This upright carries a slewing lifting arm and its fittings in a stone yard. Datum: centre of its foot; x forward, y left, z up, in mm.

- Foot plate at z 0; top plate's underside at z 2,118.
- Arm bracket: plate 100 wide, 19.05 thick, mid-plane z 1,691.5, centred on y 0. It passes right through, front to back, and is fixed from outside.
- Screws, right side (x, z): M8 (−76, 937), (−76, 1,721); M5 (−9, 798), (49, 930), (26 ± 40, 559 ± 53); M6 (26, 470).
- Front (y, z): M8 (−56.3, 637), (−56.3, 717).
- Back: M8 (−58, 755), (−58, 835); M6 (0, 65).
- Bending 5.8 kNm, any direction; 14 kN sideways at bracket and top.
- Tilt at the arm: at most 2 mrad.
- Room: 250 square.
- 40 a year.

Tilt governs, not strength. A square S355 tube, 203.2 mm with a 7.94 mm wall, has 37.9 million mm⁴. Over an effective 1,890 mm the arm's moment tilts it 5.8e6 × 1,890 / (210,000 × 37.9e6) = 1.4 mrad. A 150 × 6 tube would tilt over 4 mrad. Bending stress, highest at the tube's corners when the arm points between two faces, is only 21 MPa, 30 at the slots.

Square tube also gives flat faces for the fittings, and the wall holds an M8 thread one diameter long, so no nuts are needed inside a closed tube.

The tube is sawn to 2,118 mm. Slots 103 × 20 mm are milled through the front and back walls, leaving 3 mm across and 1 mm in height around the bracket's tail. It slides through and is welded to both walls from outside, so nothing has to fit the tube's rough bore. The side walls stay whole at that height. The screw holes are drilled and tapped straight through the wall.

CAD program (CadQuery, mm):

```python
"""Column."""

import math
import cadquery as cq

BOTH = (-1, 1)


def sin(degrees):
    return math.sin(math.radians(degrees))


def cos(degrees):
    return math.cos(math.radians(degrees))


def corners(x, y):
    return [(i * x, j * y) for i in BOTH for j in BOTH]


def pose(at=(0, 0, 0), turn=0, axis=(0, 0, 1)):
    return cq.Location(at, axis, turn)


def spot(frame, x=0, y=0, z=0):
    return (frame * cq.Location((x, y, z))).toTuple()[0]


def bores(plane, origin, points, size, depth):
    """Threaded holes through a wall, at their nominal size."""
    return cq.Workplane(plane, origin=origin).pushPoints(points).circle(size / 2).extrude(depth)


BASE_TOP = 435
COLUMN = pose(turn=-45)
COLUMN_W, COLUMN_WALL = 203.2, 7.94
COLUMN_R = 2 * COLUMN_WALL
FACE = COLUMN_W / 2
COLUMN_TOP = 2572
LUG_T = 19.05
LUG_Z = 2117
TAIL_W = 100
LUG_SLOT, LUG_SLOT_R, LUG_SLOT_Z = (TAIL_W + 3, LUG_T + 1), 3.2, LUG_Z + LUG_T / 2 - BASE_TOP
COLUMN_L = COLUMN_TOP - LUG_T - BASE_TOP
SHOULDER_X = 238
SWITCH_AT = (20, 1299)
SWITCH_SCREWS = [(-29, -66), (29, 66)]
INLET_AT = (26, 994)
INLET_SCREWS = corners(40, 53)
HOSE_CLAMPS = (1372, 2156)
CLAMP_X = -76
EARTH_STUDS = [(INLET_AT[0], 905), (0, 500)]  # for the supply's earth and the hood's lead
INNER_HEADING = 29
SHOULDER_POSE = INNER_HEADING + 45
INNER = COLUMN * pose((SHOULDER_X, 0, 0), SHOULDER_POSE)
INNER_L = 1500
ELBOW_POSE, OUTER_L, OUTER_Z, CAMBER = -129.8, 1550, 2799, 0.8
OUTER = INNER * pose((INNER_L, 0, 0), ELBOW_POSE)
OUTER_BEAM_W = 101.6
BEAM = OUTER * pose((OUTER_BEAM_W / 2 * sin(CAMBER), 0, OUTER_Z), -CAMBER, (0, 1, 0))
HANGER_DROP = 48
TIP = spot(BEAM, OUTER_L, 0, -HANGER_DROP)
PARKED = (172, -489, 916)
LEAN = 39
HEADING = math.degrees(math.atan2(TIP[1] - PARKED[1], TIP[0] - PARKED[0]))
LEANING = pose(PARKED, HEADING) * pose(turn=LEAN, axis=(0, 1, 0))
EYE_KNEE = 116
EYE_HOOK_AT = 44
EYE_CENTRE = (-EYE_KNEE - EYE_HOOK_AT * sin(LEAN), 0, EYE_HOOK_AT * cos(LEAN))
HOOK_BACK, HOOK_SIDE, HOOK_UP = 38, 225, 76
HOOK = pose(spot(LEANING, *EYE_CENTRE), HEADING)
HOOK_TOP = spot(COLUMN.inverse * HOOK, -HOOK_BACK, HOOK_SIDE, HOOK_UP)
PARK_Z = 1112
PARK_BOLTS = (-40, 40)
STAY_AT = (-58, 1230)  # on the column's back, for the tall silencer

# square tube
column = cq.Workplane().rect(COLUMN_W, COLUMN_W).extrude(COLUMN_L).edges("|Z").fillet(COLUMN_R)
inside = (
    cq.Workplane()
    .rect(COLUMN_W - 2 * COLUMN_WALL, COLUMN_W - 2 * COLUMN_WALL)
    .extrude(COLUMN_L)
    .edges("|Z")
    .fillet(COLUMN_R - COLUMN_WALL)
)
column = column.cut(inside)

# slot for the lug, through both sides
slot = cq.Workplane().box(2 * FACE, *LUG_SLOT).edges("|X").fillet(LUG_SLOT_R).translate((0, 0, LUG_SLOT_Z))
column = column.cut(slot)

# hose clamps, switch, inlet and earth stud on the south face
south = (0, -FACE, 0)
clamps = [(CLAMP_X, z - BASE_TOP) for z in HOSE_CLAMPS]
screws = [
    (at[0] + x, at[1] + z - BASE_TOP)
    for at, places in ((SWITCH_AT, SWITCH_SCREWS), (INLET_AT, INLET_SCREWS))
    for x, z in places
]
studs = [(x, z - BASE_TOP) for x, z in EARTH_STUDS]
column = (
    column.cut(bores("XZ", south, clamps, 8, -COLUMN_WALL))
    .cut(bores("XZ", south, screws, 5, -COLUMN_WALL))
    .cut(bores("XZ", south, studs[:1], 6, -COLUMN_WALL))
)

# parking hook on the east face
park = [(HOOK_TOP[1], PARK_Z + z - BASE_TOP) for z in PARK_BOLTS]
column = column.cut(bores("YZ", (FACE, 0, 0), park, 8, -COLUMN_WALL))

# stay and earth stud on the west face
west = (-FACE, 0, 0)
stay = [(STAY_AT[0], STAY_AT[1] + z - BASE_TOP) for z in PARK_BOLTS]
column = (
    column.cut(bores("YZ", west, stay, 8, COLUMN_WALL))
    .cut(bores("YZ", west, studs[1:], 6, COLUMN_WALL))
)

result = column
```
